A robot's plastic side covers stand off from its welded frame, and these pieces bridge the gap. The frame is 25 mm square aluminium tube with 2 mm walls. Taking the tube's outer face as datum, the cover's inner face lies 45 mm out. Most take a cover's M5 screw, which reaches up to 7 mm past that inner face, through a 9 mm hole that may sit 2 mm off centre in any direction because the frame warps in welding. People lean on the covers and beds bump them: allow 200 N sideways at the outer end. Each robot uses 14, so 2,800 a year.

Welding to an aluminium tube calls for aluminium, so each stud is 6061 bright bar, cut to 45 mm, chamfered 0.5 mm and tapped M5 at one end. The plain end is welded to the tube.

The cover's hole sets the diameter. At 14 mm, less the chamfer, the end face has a 6.5 mm radius. With the hole 2 mm off centre it still just reaches the hole's 4.5 mm edge all round. On the tube, 14 mm leaves about 5 mm each side for the weld.

A 200 N knock at the end makes 9 N m at the root, or 33 MPa, which the weld-softened bar stands; the tube's 2 mm wall round the weld is to be tested. The thread is 12.5 mm deep, so the screw never bottoms. One length for all 14 places means nothing to mix up at the bench.

CAD program (build123d, mm):

```python
"""Flank stud."""

from build123d import *

HALF = 285
WALL = 3  # formed covers
DISH_DEPTH = 3
FLANK_INSET = DISH_DEPTH + WALL
FLANK_X = HALF - FLANK_INSET - WALL  # inner face of the grey flank
LEAD_IN = 0.5
TUBE = 25
CARGO_W = 406
LINER_T = 1
SHIM_T = 2
FRAME_IN = CARGO_W / 2 + LINER_T + SHIM_T
RAIL_X = FRAME_IN + TUBE / 2
STUD_D = 14
STUD_L = FLANK_X - RAIL_X - TUBE / 2
UP = (0, 0, 1)
LOW = (Align.CENTER, Align.CENTER, Align.MIN)


def seat(point, out=UP):
    """A place whose z points out of the face that a part seats on."""
    level = Vector(UP).cross(Vector(out))
    return Plane(point, level if level.length > 1e-6 else (1, 0, 0), out).location


def holes(d, points, out=UP, depth=None):
    """Round holes in the piece being built: through, or so deep."""
    with Locations(*[seat(p, out) for p in points]):
        Hole(d / 2, depth)


CORE = {3: 2.5, 4: 3.3, 5: 4.2, 6: 5, 8: 6.8}  # tap drills
d = STUD_D
length = STUD_L
thread = 5
ends = [UP]

with BuildPart() as pillar:
    Cylinder(d / 2, length, align=LOW)
    chamfer(pillar.edges().filter_by(GeomType.CIRCLE), LEAD_IN)
    for way in ends:
        holes(thread, [(0, 0, length * (way == UP))], way, 2.5 * thread)
        holes(CORE[thread], [(0, 0, length * (way == UP))], way, 3.2 * thread)

result = pillar.part
```
